We need the floor of a magnet-held welding carriage. It closes the body against dust and spatter, and the holding magnets work through it.

Datum: carriage centre, x along the seam, y to the rear, z up from the work.

- The body's flat sole is at z = 8.5. Its outline spans x ±126 from y = -71 to 100, then x ±55 to y = 129.5; wheels run outside that.
- Eight M3 threads in the sole: (±118.5, -27), (±118.5, 84), (±22, -64), (±30, 122.5).
- The magnets cover x ±70, y -29 to 6, with their undersides at z = 7.6. Under load their rear edge sinks by up to 0.7.
- An aluminium heat shield stands on the floor; its foot covers x ±70, y 13.5 to 26.3.

Keep at least 5 mm clear above the work, and do not weaken the magnets' pull. 400 a year.

The magnets hang 0.9 mm below the sole, so a flat plate cannot pass under them. The floor has to dip there and still stay 5 mm off the work.

I use 0.76 mm aluminium 5052-H32. It does not shunt the magnets, forms well and can be spot-welded to the shield. A pan with a 148 × 40 mm floor is embossed 1.9 mm deep. Its inside lies at z = 6.6, which is 1.0 mm under the magnets, so 0.3 mm remains when they sink. Its underside is at 5.8 mm.

The pan leaves 4 mm at the magnets' ends and 2.5 mm at their long sides. Its walls slope at 45 degrees, which a shallow forming tool can make in a row of short hits, and end 3 mm short of the shield's foot.

The outline stays 1 mm inside the sole all round. Eight 3.4 mm holes take the M3 screws. A turret press does holes, outline and pan in one clamping.

The part in CadQuery (millimetres):

```python
"""Bottom plate. A pan with walls at 45 degrees is embossed in it, which lets the magnet come close to the work.

The underside of its flat part lies on z = 0, which is 7.74 above the work; x and y are the carriage's.
"""

import cadquery as cq

SIDES = (-1, 1)  # left, right
CLEAR = {2: 2.4, 3: 3.4, 4: 4.5, 5: 5.5, 6: 6.6, 8: 9}

PIVOT_Y = -28
MAGNET_W = 35
YOKE_FRONT = -1
MAGNET_Y = YOKE_FRONT + MAGNET_W / 2
END_X = 126
FRONT_Y = -71
REAR_Y = 129.5
WELL_X = 55
WELL_Y = 100
BOTTOM_SCREWS = [(s * x, y) for s in SIDES for x, y in ((118.5, -27), (118.5, 84), (22, -64), (30, 122.5))]
BOTTOM_T = 0.76
PAN_L, PAN_W, PAN_R, PAN_DEPTH = 148, 40, 3, 1.9  # the magnets hang in it; its underside is 5.8 above the work
BOTTOM_OUTLINE = [(s * x, y) for s in SIDES
                  for x, y in ((END_X - 1, FRONT_Y + 1), (END_X - 1, WELL_Y - 1), (WELL_X - 1, WELL_Y - 1), (WELL_X - 1, REAR_Y - 1))[::s]]
PAN_Y = PIVOT_Y + MAGNET_Y

floor = cq.Sketch().rect(PAN_L, PAN_W).vertices().fillet(PAN_R)


def pan(z):
    """The pan's shape, widening upwards from its floor to its rim at z."""
    return (
        cq.Workplane("XY", origin=(0, PAN_Y, z - PAN_DEPTH))
        .placeSketch(floor)
        .extrude(PAN_DEPTH, taper=-45)
    )


plate = (
    cq.Workplane("XY")
    .polyline(BOTTOM_OUTLINE)
    .close()
    .pushPoints(BOTTOM_SCREWS)
    .circle(CLEAR[3] / 2)
    .extrude(BOTTOM_T)
    .union(pan(0))
    .cut(pan(BOTTOM_T))
)

result = plate
```
